When a small tracked drill rig travels, its folded steel mast lies on a cross member, and we need the piece that keeps the two from hammering each other. The mast's face is 120 mm wide with 7.5 mm corner radii. The cross member is a 40 mm square tube with 4.5 mm corner radii, lying square across the mast, and the faces stop 10 mm apart. Allow for 3.6 kN from the mast at rest, and twice that on rough ground, in rain, mud and sun. We build 40 rigs a year.

The pad has to fill a 10 mm gap, carry 7.2 kN in jolts and survive weather. EPDM stands sun and rain, and at 40 a year it is simply cut from 10 mm sheet, with no mould.

The cross member's flat is 40 − 2 × 4.5 = 31 mm wide, so the pad is 30 mm wide and has full backing. It is 140 mm long, 10 mm more than the mast at each side, so a mast that comes down slightly off centre still lands on rubber.

The mast's flat is 105 mm wide, which leaves 105 × 30 = 3,150 mm² in contact: 1.1 MPa at rest and 2.3 MPa in a jolt. The corners have a 4 mm radius. There are no holes, because a screw head would meet the mast as the rubber squeezes; the plain back is bonded.

CAD program (CadQuery, mm):

```python
"""Rest pad."""

import cadquery as cq

result = (
    cq.Workplane("XY")
    .rect(30, 140)
    .extrude(10)
    .edges("|Z")
    .fillet(4)
)
```
